To lift a gripping cheek well above an air gripper, a slim post is needed on each jaw. Heights count from the underside of the jaw's arm, whose end face is 17 mm wide and 8 mm high, with M4 threads 4 mm up and 4.5 mm either side of the middle. The post then rises through a fixed slot, 10.7 mm wide, that starts at least 30 mm up, and travels 8 mm along it. Above that it holds a plastic cheek, 8 mm wide, between 45 and 63 mm, with M3 threads at 49.5 and 58.5 mm; nothing may stick out behind the cheek. A push of 24 N outwards at 54 mm is the worst load. Make four a year.

The post has to be broad where it is held and narrow where it passes the slot. I mill it from 6061-T6 plate as a flat piece, 66 mm tall and 5 mm thick, anodised black. The foot is 17 mm wide like the arm and stops at 24 mm, below the slot. The neck is 8 mm wide, which leaves 1.35 mm each side, with 3 mm radii where it meets the foot.

A groove 8.1 mm wide and 0.5 mm deep fits over the arm's 8 mm end, so the post stands upright without relying on screw clearance. The section through the two 4.5 mm holes is the weakest: 8 x 4.5 mm, or 27 mm³. With 24 N at 50 mm that is about 45 MPa, well below the alloy's yield.

The cheek's M3 screws are countersunk into the outer face, so they are flush and can be reached from outside.

CAD program (CadQuery, mm):

```python
"""Carrier, the post between arm and cheek. It lies along +y from its foot, with its outer face on top.

y = 0 is the foot's lower edge, 2 mm below the arm's underside."""

import cadquery as cq

CLEARANCE = {2.5: 2.9, 3: 3.4, 4: 4.5, 5: 5.5, 6: 6.6, 8: 9}  # ISO 273, medium
FLAT_HEAD = {3: 6.72, 8: 16}  # ISO 10642, DIN 7991
COUNTERSINK = {3: FLAT_HEAD[3], 8: 17.2}  # the M8's is DIN 74 form B, medium
BASE_Z = 8  # the height at which the whole machine is mounted; it cancels out of this part
HEIGHT = 250
BAR_TOP = BASE_Z + HEIGHT
SHELF_Z = BASE_Z + 188
SHELF_T = 5
BODY_H = 14
GUIDE_H = 5  # from the top of the gripper's body to the arm's underside
FINGER_W = 17
GRIPPER_Z = SHELF_Z + SHELF_T
ARM_Z = GRIPPER_Z + BODY_H + GUIDE_H
ARM_H = 8
ARM_SCREW_PITCH = 9
CARRIER_T = 5
CARRIER_H = 66
CARRIER_FOOT = 26
CARRIER_DROP = 2
CARRIER_R = 3
GROOVE_W, GROOVE_DEPTH = 8.1, 0.5  # locates the arm
CHEEK_Z = BAR_TOP + 7
CHEEK_W = 8
CHEEK_SCREWS = (4.5, 13.5)


def carrier_outline():
    half = [(FINGER_W / 2, 0), (FINGER_W / 2, CARRIER_FOOT), (CHEEK_W / 2, CARRIER_FOOT), (CHEEK_W / 2, CARRIER_H)]
    return half + [(-x, y) for x, y in half[::-1]]


CARRIER_ARM_Y = CARRIER_DROP + ARM_H / 2
CARRIER_CHEEK_YS = [CHEEK_Z + z - (ARM_Z - CARRIER_DROP) for z in CHEEK_SCREWS]

groove = (
    cq.Workplane("XY")
    .box(FINGER_W, GROOVE_W, GROOVE_DEPTH, centered=(True, True, False))
    .translate((0, CARRIER_ARM_Y, 0))
)

carrier = (
    cq.Workplane("XY")
    .polyline(carrier_outline())
    .close()
    .extrude(CARRIER_T)
    .edges("|Z")
    .filter(lambda e: abs(e.Center().x) < FINGER_W / 2 - 1 and e.Center().y < CARRIER_H - 1)
    .fillet(CARRIER_R)
    .cut(groove)
    .faces(">Z")
    .workplane(origin=(0, 0, CARRIER_T))
    .pushPoints([(s * ARM_SCREW_PITCH / 2, CARRIER_ARM_Y) for s in (1, -1)])
    .hole(CLEARANCE[4])
    .pushPoints([(0, y) for y in CARRIER_CHEEK_YS])
    .cskHole(CLEARANCE[3], COUNTERSINK[3], 90)
)

result = carrier
```
